- Turns an encoder's glass disc with a motor's shaft, at up to 3,000 rpm.
- Datum z = 0: the floor of the encoder's housing; minus is toward the motor.
- Bearing 10 x 19 x 5 at z = -6.5 to -1.5; bearing 8 x 19 x 6 at z = -18.5 to -12.5. A spring presses their outer rings apart with 25 N, and the inner rings must be held against it.
- The housing's opening at z = 0 is 17 mm wide.
- Disc: bore 12 mm, underside at z = 3.0. It is shifted under a microscope until its tracks run true within 3 µm, then bonded.
- A magnet, 6 mm diameter and 3 mm thick, magnetised across, ends flush at z = 9, under sensors on a board at z = 10.5. Its field must reach them.
- Coupling: bore 8 mm, z = -27 to -20.5, set screw.
- 4,000 a year.

The magnet's field must not be short-circuited by the metal round it, so the spindle is 303 stainless, which is practically non-magnetic and turns well. It is turned from bar, and only the two bearing seats are ground, to 10.006 and 8.006 mm for a light press.

Each inner ring has its own shoulder: a 12 mm one at z = -1.5 for the large bearing, and the step from 10 to 8 mm at z = -12.5 for the small one. A circlip groove of 7.6 mm holds the small ring from in front. The coupling's end is 7.98 mm, so that it slides on.

The disc rests on a flange 20 mm across and 2 mm thick, which runs 1 mm above the housing's floor. The neck through the disc is 11.7 mm, so there is 0.15 mm a side to centre it before the adhesive cures. The magnet's pocket in the neck's end is 6.1 mm wide and 3 mm deep, with a 2.8 mm wall round it.

The model, in CadQuery:

```python
"""Encoder spindle."""

import cadquery as cq

LEAD_IN = 0.5
STUB_PLAY = 0.02
HOUSING_LIP = 1.5
DISC_BEARING, ENCODER_BEARING = (10, 19, 5), (8, 19, 6)  # a 6800 by the disc and a 698 by the coupling, each against a shoulder of the spindle
SPINDLE_PRESS = 0.006
SPACER_L = 5
PRELOAD_GAP = 1
ENCODER_CLIP = dict(groove=7.6, t=0.8, slot=0.9)  # DIN 471 8
SPINDLE_FRONT, SPINDLE_BACK, SPINDLE_SHOULDER_D, DISC_SEAT_D = 27, 9, 12, 20
TURN_MAGNET, TURN_MAGNET_PLAY = (6, 3), 0.1  # in the spindle's end, under the main board's two latches
DISC_BORE = 12
DISC_GAP = 0.4
DISC_PLAY = 0.3  # room to centre the disc on its tracks before its glue is cured
SENSOR_T = 0.8
DETECTOR = (3.9, 4.9, 1.8)
DISC_H = SENSOR_T + DETECTOR[2] + DISC_GAP

DISC_BEARING_Z = -HOUSING_LIP - DISC_BEARING[2]
SPINDLE_STEP = DISC_BEARING_Z - SPACER_L - PRELOAD_GAP
HOUSING_FRONT = SPINDLE_STEP - ENCODER_BEARING[2]
SPINDLE_END_R = (ENCODER_BEARING[0] - STUB_PLAY) / 2
SPINDLE_BACK_R = (DISC_BORE - DISC_PLAY) / 2

small, large = ((bearing[0] + SPINDLE_PRESS) / 2 for bearing in (ENCODER_BEARING, DISC_BEARING))

profile = [
    (0, -SPINDLE_FRONT),
    (SPINDLE_END_R - 0.3, -SPINDLE_FRONT),
    (SPINDLE_END_R, 0.3 - SPINDLE_FRONT),
    (SPINDLE_END_R, HOUSING_FRONT - ENCODER_CLIP["t"]),
    (small, HOUSING_FRONT),
    (small, SPINDLE_STEP),
    (large - 0.3, SPINDLE_STEP),
    (large, SPINDLE_STEP + 0.3),
    (large, -HOUSING_LIP),
    (SPINDLE_SHOULDER_D / 2, -HOUSING_LIP),
    (SPINDLE_SHOULDER_D / 2, 1),
    (DISC_SEAT_D / 2, 1),
    (DISC_SEAT_D / 2, DISC_H),
    (SPINDLE_BACK_R, DISC_H),
    (SPINDLE_BACK_R, SPINDLE_BACK - LEAD_IN),
    (SPINDLE_BACK_R - LEAD_IN, SPINDLE_BACK),
    (0, SPINDLE_BACK),
]

clip_groove = (
    cq.Workplane("XY", origin=(0, 0, HOUSING_FRONT - ENCODER_CLIP["slot"]))
    .circle(DISC_SEAT_D / 2)
    .circle(ENCODER_CLIP["groove"] / 2)
    .extrude(ENCODER_CLIP["slot"])
)

spindle = (
    cq.Workplane("XZ")
    .polyline(profile)
    .close()
    .revolve(360, (0, 0), (0, 1))
    .cut(clip_groove)
    .faces(">Z")
    .workplane(origin=(0, 0, SPINDLE_BACK))
    .hole(TURN_MAGNET[0] + TURN_MAGNET_PLAY, TURN_MAGNET[1])
)

result = spindle
```
